The last joint of three fingers on a robotic hand is closed by a tendon and must open by itself. This spring opens it.
- Measure from the joint pin's axis. The spring sits round a 4.8 mm sleeve on that axis, in a gap 4.2 mm wide.
- One end stands in a 1.5 mm hole in the nearer link. The hole runs parallel to that link, centred 2.7 mm behind the axis and 0.4 mm inside the gap's outer end; its mouth is 3.5 mm below the axis and it is 3.5 mm deep.
- The other end presses on a flat face of the fingertip, 5.3 mm behind the axis and reaching 8.5 mm beyond it.
- Closing turns the fingertip 90° and must not jam the spring on its sleeve.
- Torque: at least 8 N mm straight, at most 20 N mm fully bent.
- 30 a year; frequent full strokes.

A torsion spring with two straight legs fits the gap and needs no fastening: one leg drops into the hole, the other bears on the fingertip. It's wound from 0.5 mm music wire.

Torque should rise little over 90°, which calls for many turns. Six turns at 0.51 mm pitch take about 3.5 mm of the 4.2 mm gap. With 105° of preload they give 9 N mm straight and 17 N mm bent. The program draws the spring as fitted, with the joint straight. It must be wound with 105° less in its coil, 2,041° in place of 2,146°, and to a mean diameter of 6.3 × 2146 / 2041 = 6.62 mm.

Closing winds the coil tighter. Its mean diameter shrinks from 6.3 to 6.3 × 2146 / 2236 = 6.05 mm, so the inside is still 5.55 mm, 0.75 mm more than the sleeve's diameter.

The price is stress: 32 × 17 / (π × 0.5³) = 1,385 MPa at full bend, before the coil's curvature is counted. That is high for repeated strokes, so fatigue life has to be tested.

The part in build123d (millimetres):

```python
"""Tip spring, drawn as fitted with the joint straight, not relaxed.
The pin's axis is X, counted from the finger's middle: the gap runs from x = -6.3 to -2.1. Y points behind the axis, Z toward the fingertip."""

from math import atan2, cos, degrees, radians, sin, sqrt
from build123d import *

ARM_R = 3.5
KNUCKLE_TAIL = 7.5
SPRING_ROOF = 5.3
LEG_X = -5.9
LEG_SEATED = 3
LEG_TIP_Z = 7.3
KNUCKLE_SPRING = (0.55, 3.8, 0.56, 6, 148)  # 16 to 26 N mm; palm down, the straight digit weighs 12 N mm on it
TIP_SPRING = (0.5, 3.15, 0.51, 6, 105)  # 9 to 17 N mm, in the last joints of the three fingers
POSE = {"little": (27, 0, 0), "ring": (13, 0, 0), "middle": (27, 0, 0), "index": (56, 39, 39), "thumb": (27, 22, 22)}


def polar(r, angle):
    return r * cos(radians(angle)), r * sin(radians(angle))


def spring_path(spring, bent):
    """A return spring as it sits with its joint bent so far: the fixed leg's tip and length, the coil's angle, the free leg's length."""
    wire, r, pitch, turns, _ = spring
    fixed = (KNUCKLE_TAIL if spring == KNUCKLE_SPRING else ARM_R) + LEG_SEATED
    tip_y = SPRING_ROOF - wire / 2
    free = sqrt(tip_y ** 2 + LEG_TIP_Z ** 2 - r ** 2)
    lean = degrees(atan2(free, r) - atan2(LEG_TIP_Z, tip_y))
    return (LEG_X, r, -fixed), fixed, 360 * turns - lean + bent, free


def spring_tips(spring, bent):
    start, _, angle, free = spring_path(spring, bent)
    (y, z), (dy, dz) = polar(spring[1], angle), polar(free, angle + 90)
    return start, (LEG_X + spring[2] * angle / 360, y + dy, z + dz)


spring = TIP_SPRING
bent = POSE["middle"][2]

wire, r, pitch, _, _ = spring
start, fixed, angle, free = spring_path(spring, bent)
steps, tip = round(angle / 30), Vector(spring_tips(spring, bent)[1])
coil = [Vector(LEG_X + pitch * angle / 360 * k / steps, *polar(r, angle * k / steps)) for k in range(steps + 1)]
legs = [[a + (b - a) * k / 6 for k in range(7)] for a, b in ((Vector(start), coil[0]), (coil[-1], tip))]
with BuildPart() as part:
    with BuildLine() as path:
        Spline(*legs[0][:-1], *coil, *legs[1][1:])
    with BuildSketch(Plane(origin=start, z_dir=path.line % 0)):
        Circle(wire / 2)
    sweep(path=path.line)

result = part.part
```
